A robot's track module slides up and down by 20 mm on two fixed upright rods, and this piece is its outer side. Datum: the floor below the module's middle, and the plane where the piece meets the module. Two 4 mm axles stand out 4.7 mm from that plane, 26.25 mm each side of the middle and 25 mm up. Two screw posts lie on the middle, 16.5 and 35 mm up. A belt hood ends at the plane, 27.9 mm round the line between the axles, above 36 mm. The 4 mm rods stand 8.2 mm outside the plane and 18.5 mm each side of the middle. Springs of 7.4 mm bore press down round them with 5.3 N each from caps 70 mm up. The belt carries 14 N, 9.8 mm inside the plane. A 4 mm sensor slot on the middle, in the rods' plane, 23 to 31 mm up, must see the drop. Dusty; 100,000 a year.

It slides on steel without upkeep, so it is moulded in acetal, which makes the guides part of the plate and saves bushes.

The belt pushes 18 mm inboard of the rods, and a short guide would jam. The sleeves are 33 mm long: at a friction of 0.2 they cost 2 x 0.2 x 18 / 33 = 22% of the force, which the springs can spare. They are bored 4.2 mm, and their upper ends, 7 mm across, stand inside the springs and stop 0.3 mm short of the caps. The springs sit on shoulders level with the hood's top.

The plate is 2.5 mm thick with a low rib along its lower edge. It closes the belt's hood, and its lower part is 80 mm long. Blind bosses of 8 mm hold the axles' ends and shut them in. A fin 1.8 mm thick on the middle enters the sensor's slot when the module drops.

CAD program (build123d, mm):

```python
"""Side plate. Outer bearer of both axles and side of the hood; its long sleeves ride on the guide rods, inside the springs."""

from math import acos, atan2, cos, degrees, hypot, radians, sin, tan
from build123d import *

DRAFT = 0.6
SEAT_LAND = 2.8
CLEAR = 3.2
FLOOR_TOP = 21
PLATE_T = 2.5
TRACK_X, TRACK_Y, TRACK_R, DROP = 113.5, -3, 25, 20
TRACK_PITCH = 5
SPROCKET_TEETH = 27
TRACK_TEETH = 48
WHEELBASE = TRACK_PITCH * (TRACK_TEETH - SPROCKET_TEETH) / 2
DRIVE_AT, IDLER_AT = (TRACK_Y - WHEELBASE / 2, TRACK_R), (TRACK_Y + WHEELBASE / 2, TRACK_R)
SIDE_PLATE_Z = 36.3
AXLE = 4
TRACK_POSTS = [(TRACK_Y, 16.5), (TRACK_Y, 35)]
AXLE_END = 41
AXLE_BOSS = 8
HOOD_OUT = 27.9
HOOD_LOW = 36
TRACK_TOP = TRACK_R + HOOD_OUT
SIDE_PLATE_L, SIDE_PLATE_LOW = 80, 13.5
GUIDE_X = 158
GUIDE_PITCH = 37
GUIDE_D = 4
SLEEVE_LOW = 36.5
SLEEVE_TOP = 69.7
SLEEVE_R = 3.7
SIDES = (1, -1)  # right, left
SUBTRACT = Mode.SUBTRACT


def polar(r, angle, at=(0, 0)):
    return at[0] + r * cos(radians(angle)), at[1] + r * sin(radians(angle))


def rect(x0, x1, y0, y1, r=0, grow=0):
    with BuildSketch() as s:
        with Locations(((x0 + x1) / 2, (y0 + y1) / 2)):
            Rectangle(abs(x1 - x0) + 2 * grow, abs(y1 - y0) + 2 * grow)
        if r:
            fillet(s.vertices(), r)
    return s.sketch


def discs(d, points=((0, 0),)):
    with BuildSketch() as s:
        with Locations(*points):
            Circle(d / 2)
    return s.sketch


def centred(w, h, r=0):
    return rect(-w / 2, w / 2, -h / 2, h / 2, r)


def hull(circles, grow=0):
    """The outline stretched round circles (x, y, r), given anticlockwise."""
    ring = [(x, y, r + grow) for x, y, r in circles]
    normals = [degrees(atan2(b[1] - a[1], b[0] - a[0]) - acos((a[2] - b[2]) / hypot(b[0] - a[0], b[1] - a[1])))
               for a, b in zip(ring, ring[1:] + ring[:1])]
    with BuildSketch() as s:
        with BuildLine():
            for k, (a, b) in enumerate(zip(ring, ring[1:] + ring[:1])):
                CenterArc(a[:2], a[2], normals[k - 1], (normals[k] - normals[k - 1]) % 360)
                Line(polar(a[2], normals[k], a), polar(b[2], normals[k], b))
        make_face()
    return s.sketch


def drafted(sketch, z0, z1, angle=DRAFT):
    """The sketch at z0, drawn to z1; it narrows on the way by the draft angle."""
    solids = []
    for face in sketch.faces():
        with BuildPart() as feature:
            extrude(face, amount=abs(z1 - z0), dir=(0, 0, 1))
            if angle:
                draft(feature.faces().sort_by(Axis.Z)[1:-1], Plane.XY, angle)
        solids.append(feature.solid() if z1 > z0 else feature.solid().mirror(Plane.XY))
    return Pos(0, 0, z0) * Part(solids)


def pad(sketch, z0, z1, angle=DRAFT, on=Plane.XY, mode=Mode.ADD):
    add(on.location * drafted(sketch, z0, z1, angle), mode=mode)


def pocket(sketch, z0, z1, angle=DRAFT, on=Plane.XY):
    pad(sketch, z0, z1, angle, on, SUBTRACT)


def posts(points, d, z0, z1, angle=DRAFT, on=Plane.XY, mode=Mode.ADD):
    """Round pins of diameter d at z0."""
    h = abs(z1 - z0)
    pin = Solid.make_cone(d / 2, d / 2 - lean(h, angle), h) if angle else Solid.make_cylinder(d / 2, h)
    add([on.location * Pos(x, y, z0) * Rot(0 if z1 > z0 else 180, 0, 0) * pin for x, y in points], mode=mode)


def holes(points, d, z0, z1, angle=0, on=Plane.XY):
    posts(points, d, z0, z1, angle, on, SUBTRACT)


def seats(points, d, z0, z1, grip=None):
    """Holes that grip a pin, bush or bearing on a straight land about z = grip, and open from it toward z0 and z1."""
    way = 1 if z1 > z0 else -1
    start = z1 - way * SEAT_LAND if grip is None else grip - way * SEAT_LAND / 2
    holes(points, d, start, start + way * SEAT_LAND)
    for land, mouth in ((start, z0), (start + way * SEAT_LAND, z1)):
        if abs(mouth - land) > 0.01:
            holes(points, d + 2 * lean(abs(mouth - land)), mouth, land, DRAFT)


def both_sides(sketch):
    return sketch + sketch.mirror(Plane.YZ)


def lean(length, angle=DRAFT):
    return length * tan(radians(angle))


def track_plan(r, low=0):
    """What lies within r of the line between a track's axles, from the height low up."""
    return hull([(*DRIVE_AT, r), (*IDLER_AT, r)]) & rect(-100, 100, low, 100)


half, rod = SIDE_PLATE_L / 2, GUIDE_X - TRACK_X - SIDE_PLATE_Z
rods, axles = [(s * GUIDE_PITCH / 2, rod) for s in SIDES], [(s * WHEELBASE / 2, TRACK_R) for s in SIDES]
with BuildSketch() as outline:
    add(rect(-half, half, SIDE_PLATE_LOW, TRACK_TOP - 4))
    fillet(outline.vertices().group_by(Axis.Y)[0], 13)
    add([Pos(-TRACK_Y) * track_plan(HOOD_OUT, HOOD_LOW), discs(10, [(0, TRACK_POSTS[0][1])])])
lug = lambda r, z0, z1: Plane.XZ.location * drafted(both_sides(hull([(GUIDE_PITCH / 2, rod, r), (GUIDE_PITCH / 2, -5, r + 0.14)])), 0, -80, 0) \
    & drafted(rect(-half, half, z0, z1), PLATE_T, 2 * rod)
with BuildPart() as plate:
    pad(outline.sketch, 0, PLATE_T, 0)
    pad((rect(-half, half, SIDE_PLATE_LOW, 60, 13) - rect(-half, half, SIDE_PLATE_LOW, 60, 11.6, -1.4)) & rect(-half, half, 0, HOOD_LOW) - centred(9, 60), PLATE_T, PLATE_T + 0.6, 0)
    posts(axles, AXLE_BOSS, PLATE_T, AXLE_END + 1.2 - SIDE_PLATE_Z)
    # lugs, spring seats and sleeves, and the flag of the drop sensor
    add([lug(SLEEVE_R, SLEEVE_LOW, TRACK_TOP - 1), lug(SLEEVE_R + 0.7, TRACK_TOP - 1.6, TRACK_TOP + 0.04)])
    posts(rods, 7, -TRACK_TOP + 1, -SLEEVE_TOP, on=Plane.XZ)
    holes(rods, GUIDE_D + 0.2, 0, -SLEEVE_TOP - 1, on=Plane.XZ)
    pocket(both_sides(rect(GUIDE_PITCH / 2 - 2, GUIDE_PITCH / 2 + 2, SLEEVE_LOW + 2, TRACK_TOP - 2, 1)), 0, rod - 3.6)
    pad(rect(-0.9, 0.9, FLOOR_TOP + DROP + 4, TRACK_TOP - 0.5), PLATE_T, rod + 3)
    seats(axles, AXLE + 0.05, 0, AXLE_END + 0.2 - SIDE_PLATE_Z)
    screws = [(0, z) for _, z in TRACK_POSTS]
    holes(screws, CLEAR, 0, PLATE_T)
    holes(screws, 6, PLATE_T, 1.3)

result = plate.part
```
